A sharps pot and a pump bottle of hand disinfectant travel on the side of an emergency cart. Design the open container that holds them; 3,000 a year.

It hangs on an upright steel lip on the cart's side: 180 mm wide, 2.66 mm thick and 100 mm high, with its outer face 20 mm from the side panel. Datum is the middle of the lip's top edge. The panel is 344 mm wide between its columns. The cart's bow handle starts 79 mm above the datum and reaches 106 mm out, and the pump must be free to use beside it.

The pot is 110 mm across at the base, 140 mm at the lid and 133 mm high. The bottle is 72 mm across and 213 mm high. A hand may push down on the pump with 100 N, about 118 mm out from the lip. The container must lift off for washing, yet stay on when the cart is knocked. Small spills should stay inside.

The container is moulded in polypropylene, which stands washing and disinfectant, with 2.2 mm walls. At the top it is 164 mm deep and 248 mm wide, enough for pot and bottle side by side with the bottle set outward, past the handle. It is 130 mm high.

The walls taper by 6 degrees. The whole basket leans by the same angle, so its back lies flat on the steel lip. A pocket behind the back drops 36 mm over the lip, and guides at its ends run down 80 mm against swinging. The pocket spans the lip's full 180 mm, which brings the load close to the side walls. A 100 N push gives 11.8 N m, or about 118 N at the top edge over the lip's 100 mm.

The rim slopes down outward, at 15 degrees to the basket's own top and 21 as hung, and has a flange for stiffness. Upright slots, 14 mm wide, save material and let water out when it is washed. They start 10 mm above the underside, so a small spill stays in, though the floor leans outward by 6 degrees. Three slides in the mould form them.

CAD program (FreeCAD, mm):

```python
"""Basket, drawn before it leans.

The origin is the datum, on the lip's outer face, with x outward and z up.
As hung, the basket is turned 6 degrees about y, which brings its foot in to the lip.
"""

import math
import FreeCAD as App
import Part
from FreeCAD import Vector

HANGER_T = 2.66
BASKET_HANGER_L = 180  # reaches to the basket's corners, where its side walls bring in a push on the pump
POCKET_DEEP, GUIDE_DEEP = 36, 80
TUB_SKIN = 2.2
BASKET, BASKET_LEAN, BASKET_SLOPE, SLAT_PITCH, SLAT_GAP = (164, 248, 130), 6, 15, 27, 14

ORIGIN = Vector(0, 0, 0)
X, Y, Z = Vector(1, 0, 0), Vector(0, 1, 0), Vector(0, 0, 1)


def tan(degrees):
    return math.tan(math.radians(degrees))


def block(length, width, radius, z0, z1, draft, at=(0, 0)):
    """A block with round corners that narrows from z0 toward z1."""
    height = abs(z1 - z0)
    shrink = height * tan(draft)
    x, y = length / 2, width / 2
    # a wedge narrows along y, so it is stood up
    body = Part.makeWedge(
        -x, 0, -y, -y + shrink, -x + shrink,
        x, height, y, y - shrink, x - shrink,
    ).rotated(ORIGIN, X, 90)
    if radius:
        squares, rounds = [], []
        for turn, (sx, sy) in enumerate([(1, 1), (-1, 1), (-1, -1), (1, -1)]):
            centre = Vector(sx * (x - radius), sy * (y - radius), 0)
            square = Part.makeBox(2 * radius, 2 * radius, height, centre)
            cone = Part.makeCone(radius, radius - shrink, height, centre, Z, 90)
            squares.append(square.rotated(centre, Z, 90 * turn))
            rounds.append(cone.rotated(centre, Z, 90 * turn))
        body = body.cut(squares).fuse(rounds).removeSplitter()
    if z1 < z0:
        body = body.rotated(ORIGIN, X, 180)
    return body.translated(Vector(*at, z0))


def vessel(size, taper, radius, inset, top=0):
    length, width, height = size
    flare = 2 * top * tan(taper) - 2 * inset  # the nominal size is at z = 0
    body = block(length + flare, width + flare, 0, top, inset - height, taper, (length / 2, 0))
    corners = [edge for edge in body.Edges if edge.BoundBox.ZLength > 1]
    body = body.makeFillet(radius - inset, corners)
    floor = min(body.Faces, key=lambda face: face.CenterOfMass.z)
    return body.makeFillet(6 - inset, floor.Edges)


def hook(hanger_l):
    """The pocket behind a container's top edge drops over the hanger's lip; its ends run on down as guides, against swinging."""
    gap, span, wall, inward = HANGER_T + 0.5, 1.01 * hanger_l, TUB_SKIN + 0.4, 14
    body = block(gap + wall + inward, span + 6.4, 0, TUB_SKIN, -GUIDE_DEEP, 0.55, ((inward - gap - wall) / 2, 0))
    room = block(gap + 2 * inward + 2 * GUIDE_DEEP * tan(0.55), span + 2 * GUIDE_DEEP * tan(0.55), 0, -GUIDE_DEEP, 0, 0.55, (inward - gap / 2, 0))
    upper = Part.makeBox(800, 800, 400, Vector(-400, -400, -POCKET_DEEP))
    return body.cut(room).cut(room.cut(upper).translated(Vector(-inward, 0, 0)))


def above_rim(offset=0):
    """The space above the sloping rim."""
    space = Part.makeBox(800, 800, 400, Vector(-400, -400, offset))
    return space.rotated(ORIGIN, Y, BASKET_SLOPE).translated(Vector(0, 0, TUB_SKIN))


def make_box(hanger_l):
    length, width, _ = BASKET
    flange = block(length + 14, width + 14, 27, 8, -length * tan(BASKET_SLOPE) - 6, 3, (length / 2, 0))
    return (
        flange.common(above_rim(-2))  # the flange round the sloping rim
        .fuse(vessel(BASKET, BASKET_LEAN, 20, 0, 8))
        .fuse(hook(hanger_l))
        .cut(above_rim())
        .cut(vessel(BASKET, BASKET_LEAN, 20, TUB_SKIN, 8))
    )


def front_slots():
    """The upright slots in the front wall."""
    length, _, height = BASKET
    z0, z1 = 10 - height, -length * tan(BASKET_SLOPE) - 6
    return [
        Part.makeBox(40, SLAT_GAP, z1 - z0, Vector(length - 8 - 20, i * SLAT_PITCH - SLAT_GAP / 2, z0))
        for i in range(-3, 4)
    ]


def side_slots():
    """The upright slots in the two side walls."""
    length, width, height = BASKET
    above = above_rim(-9)
    slots = []
    for i in (-1.5, -0.5, 0.5, 1.5):
        for y in (8 - width / 2, width / 2 - 8):
            corner = Vector(length / 2 + i * SLAT_PITCH - SLAT_GAP / 2, y - 20, 10 - height)
            slots.append(Part.makeBox(SLAT_GAP, 40, height, corner).cut(above))
    return slots


result = make_box(BASKET_HANGER_L).cut(front_slots()).cut(side_slots()).removeSplitter()
Part.show(result)
```
